The rear half of a patrol robot's mast cover keeps rain off a camera drive and holds the emergency stop. A post inside carries the cameras, so the cover bears only its own weight and a fist on the button. Heights are from the ground, other distances from the robot's middle. At its foot it laps over an upstand 28 mm high, whose corners are 86 mm each side, 211 mm aft and 701 mm up, and 165 mm each side, 70 mm aft and 728 mm up. A 3 mm sponge cord on the upstand's top edge seals it to the cover. Two M4 screws enter that upstand 61 mm each side. A roof is welded on at the top, with corners 38 mm each side, 113 mm aft and 973 mm up, and 92 mm each side, 16 mm aft and 993 mm up. The removable front half closes on its side edges over 1.5 mm sponge tape. The stop button has a 22 mm barrel and sits 795 mm up. Output is 100 a year.

With no load from the cameras, 1.5 mm sheet is stiff enough once folded. I use 5052, laser-cut and bent four times: a tapered back, two sides, and a flange along each side's front edge.

The flanges are 16 mm wide and lie 2.5 mm inside the outline of the front half. That is its own 1.5 mm skin plus sponge squeezed to 1 mm, so both halves finish flush. They also stiffen the long free edges. Each flange starts 28.5 mm above the foot, because the upstand fills the space below. That leaves about 2.5 mm over the upstand, where the flange's end squeezes the sponge cord.

The lower edge stops 2 mm above the body, so the screws pull the cover against the upstand and not down on the paint. Their holes are 5 mm, which takes up the spread of a welded assembly. The button has a 22.3 mm hole in the middle of the back. The top edges stand back slightly for the roof's corner weld, and everything is painted afterwards.

The part in FreeCAD (millimetres):

```python
"""Mast back."""

from math import degrees, tan

import FreeCAD as App
import Part
from FreeCAD import Vector

X, Y, Z = Vector(1, 0, 0), Vector(0, 1, 0), Vector(0, 0, 1)


def through(a, b, c):
    """The plane through three corners, as a point and a normal."""
    return a, (b - a).cross(c - a).normalize()


def on(plane, x=None, y=None, z=None):
    """The point of a plane that has the two coordinates given."""
    free = X if x is None else Y if y is None else Z
    p = Vector(x or 0, y or 0, z or 0)
    return meet(p, p + free, plane)


def toward(a, b, distance):
    return a + (b - a).normalize() * distance


def meet(a, b, plane):
    """Where the line through a and b passes a plane."""
    origin, n = plane
    return a + (b - a) * ((origin - a).dot(n) / (b - a).dot(n))


def inside(plane, depth):
    """A plane of the robot's skin, moved toward the axis of its mast."""
    origin, n = plane
    return origin + n * (depth if n.dot(NECK - Z * 200 - origin) > 0 else -depth), n


def flip(p):
    """The same point on the robot's right."""
    return Vector(-p.x, p.y, p.z)


def across(*corners):
    """A facet that spans the centre line, from its corners on the left."""
    return [*corners, *(flip(p) for p in corners[::-1])]


def paired(*facets):
    """Facets on the left, and their twins on the right."""
    return [*facets, *([flip(p) for p in facet] for facet in facets)]


def square_to(a, b, way):
    """The part of a direction that is square to the edge a-b."""
    edge = (b - a).normalize()
    return (way - edge * way.dot(edge)).normalize()


def tab(a, b, way, depth, inset=(0, 0), taper=(0, 0)):
    """A flange on the edge a-b; its root is inset from the ends, and its free edge by the taper more."""
    reach, a, b = square_to(a, b, way) * depth, toward(a, b, inset[0]), toward(b, a, inset[1])
    return [a, b, toward(b, a, taper[1]) + reach, toward(a, b, taper[0]) + reach]


def normal(facet):
    return sum((a.cross(b) for a, b in sides(facet)), Vector()).normalize()


def sides(facet):
    return list(zip(facet, facet[1:] + facet[:1]))


def seat(facet, along, down):
    """A screw's place on a facet: along its first edge and down from it."""
    a, b = facet[:2]
    return toward(a, b, along) + square_to(a, b, facet[2] - b) * down


PAN_Y, TILT_Z = 25, 1067
NECK = Vector(0, PAN_Y, TILT_Z)
MAST_T = 1.5
SEAM = 0.1
DECK_GAP = 1
RIDGE, SHOULDER, WAIST = Vector(165, 70, 728), Vector(266, 37, 699), Vector(298.5, -83, 449)
HAUNCH = Vector(241, 426, 642)
CHEEK = Vector(230, -467, 476)
TAIL_Y = 475
FRONT_SIDE = through(SHOULDER, WAIST, CHEEK)
BROW = on(FRONT_SIDE, y=-273, z=657)
REAR_SLOPE, FRONT_SLOPE = through(HAUNCH, SHOULDER, RIDGE), through(SHOULDER, BROW, RIDGE)
TAIL_TOP = on(REAR_SLOPE, x=194, y=TAIL_Y)
MAST_TOE = on(FRONT_SLOPE, x=106, y=-27)
MAST_PEAK = Vector(92, 16, 993)
MAST_SIDE = through(RIDGE, MAST_TOE, MAST_PEAK)
MAST_NAPE = Vector(38, 113, 973)
REAR_DECK = through(RIDGE, TAIL_TOP, flip(TAIL_TOP))
MAST_BACK = through(RIDGE, MAST_PEAK, MAST_NAPE)
MAST_HEEL = on(MAST_BACK, y=211, z=on(REAR_DECK, x=0, y=211).z)
MAST_EDGES, FOOT_GAP = [(RIDGE, MAST_PEAK), (MAST_HEEL, MAST_NAPE)], 2
FOOT_SIDE, FOOT_BACK = (toward(*edge, FOOT_GAP) for edge in MAST_EDGES)
STOP_Z, STOP_HOLE = 795, 22.3  # a 22 mm panel button, IEC 60947-5-1
MAST_COLLAR_H = 28
MAST_LAP = 16
LAP_MITRE = 13.7


def peg(at, way, d, start=-6, end=6):
    """A cylinder from start to end along a direction."""
    return Part.makeCylinder(d / 2, end - start, at + way * start, way)


def shared(a, b, facet):
    """The side of a facet that runs along the edge a-b."""
    edge = (b - a).normalize()
    for c, d in sides(facet):
        low, high = sorted(((c - a).dot(edge), (d - a).dot(edge)))
        if max((p - a).cross(edge).Length for p in (c, d)) < 0.01 and min(high, (b - a).Length) - max(low, 0) > 1:
            return c, d
    return None


def polygon(points):
    return Part.Face(Part.makePolygon(points + points[:1]))


def folded(facets, t, out, welded=()):
    """A sheet of thickness t, bent at an inner radius of t wherever two facets share an edge.
    The facets are one skin of it, and the first one's bare side faces out. Edges that meet a
    facet in welded stand back for a corner weld."""
    facets = [list(facets[0]) if normal(facets[0]).dot(out) > 0 else facets[0][::-1], *map(list, facets[1:])]
    for k in range(1, len(facets)):
        a, b, c, d = next((a, b, *s) for f in facets[:k] for a, b in sides(f) if (s := shared(a, b, facets[k])))
        if (b - a).dot(d - c) > 0:
            facets[k].reverse()
    solids, folds = [], {}
    for k, facet in enumerate(facets):
        n, lines, bends = normal(facet), [], []
        for a, b in sides(facet):
            outward, back = (b - a).normalize().cross(n), 0
            for j, other in enumerate([*facets, *welded]):
                if j != k and (side := shared(a, b, other)):
                    onward = normal(other).cross(side[1] - side[0]).normalize()
                    angle, convex = outward.getAngle(onward), onward.dot(n) < 0
                    if j < len(facets):
                        back = t * (1 + convex) * tan(angle / 2)
                        bends.append((len(lines), j, angle, convex))
                    else:
                        back = back or t * convex * tan(angle / 2) + SEAM / 2
            lines.append((a - outward * back, (b - a).normalize(), outward))
        rim = [p + e * ((q - p).dot(o) / e.dot(o)) for (p, e, _), (q, _, o) in zip(lines[-1:] + lines, lines)]
        for i, j, angle, convex in bends:
            folds.setdefault(frozenset((k, j)), []).append((*sides(rim)[i], n, angle, convex))
        solids.append(polygon(rim).extrude(n * -t))
    for (a, b, n, angle, convex), (c, d, *_) in folds.values():
        edge = (b - a).normalize()
        start, end = max(0, (d - a).dot(edge)), min((b - a).Length, (c - a).dot(edge))
        a, b = a + edge * start, a + edge * end
        centre, axis = (a - n * (2 * t), edge) if convex else (a + n * t, edge * -1)
        solids.append(polygon([a, b, b - n * t, a - n * t]).revolve(centre, axis, degrees(angle)))
    return solids[0].multiFuse(solids[1:], 1e-5).removeSplitter()


COLLAR_HEEL = toward(MAST_HEEL, MAST_NAPE, MAST_COLLAR_H)
MAST_BACK_SCREW = seat([MAST_HEEL, flip(MAST_HEEL), COLLAR_HEEL], 25, 16)
MAST_BACK_SCREWS = [MAST_BACK_SCREW, flip(MAST_BACK_SCREW)]
LAP_SIDE = inside(MAST_SIDE, DECK_GAP + MAST_T)
LAP_FOOT, LAP_TOP = (meet(a, b, LAP_SIDE) for a, b in ((FOOT_SIDE, FOOT_BACK), (MAST_PEAK, MAST_NAPE)))
MAST_AFT = [across(MAST_NAPE, FOOT_BACK), *paired([MAST_NAPE, LAP_TOP, LAP_FOOT, FOOT_BACK])]
MAST_LAPS = paired(tab(LAP_FOOT, LAP_TOP, MAST_TOE - RIDGE, MAST_LAP, (MAST_COLLAR_H + 0.5, -0.9), (5, LAP_MITRE)))
ROOF_AFT = across(MAST_PEAK, MAST_NAPE)
STOP_SEAT = on(through(*MAST_AFT[0][:3]), x=0, z=STOP_Z)

square = normal(MAST_AFT[0])
holes = [peg(STOP_SEAT, square, STOP_HOLE), *(peg(at, square, 5) for at in MAST_BACK_SCREWS)]

result = folded(MAST_AFT + MAST_LAPS, MAST_T, Y * -1, [ROOF_AFT]).cut(holes)
Part.show(result)
```
